Two of these lie back to back in the middle of a 10 mm stepper motor, one for each phase, and bring five poles each to a 5 mm magnet. A drawn cup, 10 mm outside and 9.2 mm inside, fits over each and must be centred, seated and clocked by it. The cup's rim ends 0.15 mm from the joint between the pair. Above y = 1.0 mm, measured from the motor's axis, and in a 2.1 mm slot at the bottom, it is cut back to 0.4 mm from the joint. At the top it has a deeper notch, 4.7 mm wide. Seen from the cup's side, the cup's own poles are at 81 degrees and every 72 from there, at 2.7 mm radius, and their tips come to 1.85 mm from the joint. A coil former with a 6.5 mm bore lies on the part, and its block, 4.4 mm wide, comes down through the notch to the joint, from y = 4.95 mm outward. The magnet's torque is about 1 mN m, and 100,000 pieces are used a year.

Since the cup's rim is cut back to 0.4 mm from the joint, a plate of 0.4 mm DC01 steel fills the step exactly and carries the flux. It is stamped flat, with its claws bent up.

The disc is 9.16 mm across and centres the cup sideways with 0.04 mm of play. The rim surrounds it only below y = 1.0 mm, so the cup can sink by 0.1 mm, half the gap at the magnet, before it catches on the disc. It must be held up against the disc while it is fixed, which leaves it 0.02 mm off centre. Above y = 1.2 mm the disc widens to 9.8 mm, giving the rim a seat just inside the can's surface and 0.05 mm short of the former's block. A 2.0 mm key at the bottom enters the cup's slot and fixes the angle.

The five claws start at 45 degrees, halfway between the cup's poles. Their inner faces stand at 2.7 mm for a 0.2 mm gap to the magnet, and their outer faces at 3.1 mm, inside the coil former. They rise 2.65 mm, past the cup's tips, and taper from 1.4 to 0.4 mm to keep neighbouring poles apart. Turned back to back, two equal yokes put their claws 18 degrees out of step, half a pole pitch.

The model, in CadQuery:

```python
"""Inner yoke."""

import cadquery as cq

CAN_D = 10.0
IRON_T = 0.4
LUG_FROM = 1.0
KEY_W, KEY_PLAY = 2.0, 0.05  # the key also seats the rim at the bottom, which keeps the cup square, and sets its angle
CLAWS = 5  # ten poles, 18 degree steps
CLAW_R, CLAW_BEND, CLAW_H = 2.7, 0.2, 2.65
CLAW_ROOT_W, CLAW_TIP_W = 1.4, 0.4
WINDOW_R, YOKE_PLAY, LUG_INSET = 3.55, 0.02, 0.1
CUP_CLAWS_AT = 90 + 45 / CLAWS
YOKE_CLAWS_AT = 180 - CUP_CLAWS_AT - 180 / CLAWS


def claw():
    """One pole tooth on +x, bent up from the edge of the window."""
    bend_at, bend_top = CLAW_R + IRON_T + CLAW_BEND, IRON_T + CLAW_BEND
    root_r = WINDOW_R + IRON_T  # runs into the rim
    side = (
        cq.Workplane("XZ")
        .moveTo(bend_at, 0)
        .lineTo(root_r, 0)
        .lineTo(root_r, IRON_T)
        .lineTo(bend_at, IRON_T)
        .tangentArcPoint((CLAW_R + IRON_T, bend_top), relative=False)
        .lineTo(CLAW_R + IRON_T, CLAW_H)
        .lineTo(CLAW_R, CLAW_H)
        .lineTo(CLAW_R, bend_top)
        .tangentArcPoint((bend_at, 0), relative=False)
        .close()
        .extrude(CLAW_ROOT_W / 2, both=True)
    )
    half = [(CLAW_ROOT_W / 2, 0), (CLAW_ROOT_W / 2, bend_top), (CLAW_TIP_W / 2, CLAW_H)]
    front = (
        cq.Workplane("YZ")
        .polyline(half + [(-y, z) for y, z in half[::-1]])
        .close()
        .extrude(bend_at + 1)
    )
    return side.intersect(front)


def yoke_plate():
    lugs = (
        cq.Workplane("XY")
        .center(0, LUG_FROM + 4 * KEY_PLAY + CAN_D / 2)
        .rect(CAN_D, CAN_D)
        .extrude(IRON_T)
    )
    key = cq.Workplane("XY").rect(KEY_W, CAN_D).extrude(IRON_T)
    return (
        lugs.union(key)
        .intersect(cq.Workplane("XY").circle(CAN_D / 2 - LUG_INSET).extrude(IRON_T))
        .union(cq.Workplane("XY").circle(CAN_D / 2 - IRON_T - YOKE_PLAY).extrude(IRON_T))
    )


yoke = yoke_plate().cut(cq.Workplane("XY").circle(WINDOW_R).extrude(IRON_T))
tooth = claw()
for i in range(CLAWS):
    yoke = yoke.union(tooth.rotate((0, 0, 0), (0, 0, 1), YOKE_CLAWS_AT + i * 360 / CLAWS))

result = yoke
```
